An encoder, 50 mm across and 115 g, rides on a motor's shaft, and this link must keep its body from turning without loading its bearings when the shaft runs out by 0.03 mm or shifts up to 0.5 mm lengthwise. With the shaft axis as datum, the encoder has two feet, 5 mm across with M2.5 threads, at (−6, 19.5) and (6, −19.5); the motor's housing has two faced bosses with M3 threads at (28.5, −9) and (−28.5, 9), 0.6 mm further forward than the feet. The encoder's 16 mm hub turns in the middle, the room around is 79 mm wide but only 62 mm above y = 15, an earthing boss 8.4 mm across stands up through the link's plane at (24, 26.5), and the angle must be adjustable by 3° each way at assembly. The motor reverses all day; 12,000 links are needed a year.

Stiff in twist and soft along the shaft calls for a flat sheet: its links are stretched by twist and bent by axial movement. It is 0.6 mm stainless spring steel 301, which fills the step between feet and bosses exactly. It is stamped flat and tumbled, since a burr could start a crack.

A strut 7.5 mm wide crosses the middle from corner to corner, widened to a ring whose 17.6 mm hole clears the hub. From each end of the strut one link, 3 mm wide, runs 34.5 mm to an encoder foot, and another, 2.4 mm wide, runs 28.5 mm to a boss. The two directions lie at right angles, so the encoder can follow run-out both ways. Estimated stiffness along the shaft is 5 N/mm, about 3 N at 0.5 mm, still to be tested.

At the bosses, slots of 7 × 3.4 mm lie round the axis and give just over 3° each way. With its long edges straight at y = ±21, the strut's end would clear the earthing boss by only 0.03 mm when turned 3° toward it, less than the casting may vary, and if it touched, run-out would load the encoder's bearings. So at the strut's ends these edges slope in from x = ±21 and run at y = ±20 beyond x = ±22, which leaves 1 mm there. The cut begins where the link has already joined the strut, so the link keeps its 3 mm.

The part in build123d (millimetres):

```python
"""Torque arm. A flat flexure: from each end of a strut, one link goes to the encoder and one to the housing. Twist only stretches them (3800 Nm/rad,
over 1500 Hz with the encoder); they bend along the shaft (5 N/mm, so 3 N at 0.5) and across it (380 N/mm, so 11 N at a run-out of 0.03)."""

from math import atan2, degrees
from build123d import *

CLEARANCE = {2.5: 2.9, 3: 3.4, 4: 4.5}
ARM_T, ARM_RING, ARM_STRUT_W, ARM_KNEE, ARM_LINK_W, ARM_FILLET = 0.6, (8.8, 16), 7.5, (28.5, 19.5), (3, 2.4), 0.6
ARM_EYE_X, ARM_EYE_R, ARM_PAD_Y, ARM_PAD, ARM_SLOT_L = -6, 3, -9, (11, 7.6), 7
ARM_CUT_AT, ARM_CUT = 21, 1  # leaves 1 to the earthing boss with the arm turned 3 degrees toward it


def arm_pad_places():
    return [(side * ARM_KNEE[0], side * ARM_PAD_Y) for side in (1, -1)]


def arm_screw_places():
    return [(side * ARM_EYE_X, side * ARM_KNEE[1]) for side in (1, -1)]


def arm_slot_angle():
    """The slots lie round the shaft; they give 3 degrees each way to set the commutation."""
    return degrees(atan2(ARM_PAD_Y, ARM_KNEE[0])) + 90


(x, y), (inner_w, outer_w) = ARM_KNEE, ARM_LINK_W
with BuildPart() as arm:
    with BuildSketch():
        Rectangle(3 * x, ARM_STRUT_W, rotation=degrees(atan2(y, x)))
        Rectangle(2 * x + outer_w, 2 * y + inner_w, mode=Mode.INTERSECT)
        Circle(ARM_RING[1])
        with PolarLocations(0, 2):
            with Locations(((x + ARM_EYE_X) / 2, y)):
                Rectangle(x - ARM_EYE_X, inner_w)
            with Locations((x, (y + ARM_PAD_Y) / 2)):
                Rectangle(outer_w, y - ARM_PAD_Y)
        with Locations(*arm_screw_places()):
            Circle(ARM_EYE_R)
        with Locations(*arm_pad_places()):
            SlotOverall(*ARM_PAD, rotation=arm_slot_angle())
        # the strut's ends are cut back on a slope, past the root of the encoder's link
        edge = y + inner_w / 2
        with PolarLocations(0, 2):
            Polygon((ARM_CUT_AT + ARM_CUT, edge - ARM_CUT), (2 * x, edge - ARM_CUT), (2 * x, edge + ARM_CUT), (ARM_CUT_AT - ARM_CUT, edge + ARM_CUT), align=None, mode=Mode.SUBTRACT)
        offset(amount=ARM_FILLET)
        offset(amount=-2 * ARM_FILLET)
        offset(amount=ARM_FILLET)
        Circle(ARM_RING[0], mode=Mode.SUBTRACT)
        with Locations(*arm_screw_places()):
            Circle(CLEARANCE[2.5] / 2, mode=Mode.SUBTRACT)
        with Locations(*arm_pad_places()):
            SlotOverall(ARM_SLOT_L, CLEARANCE[3], rotation=arm_slot_angle(), mode=Mode.SUBTRACT)
    extrude(amount=ARM_T)

result = arm.part
```
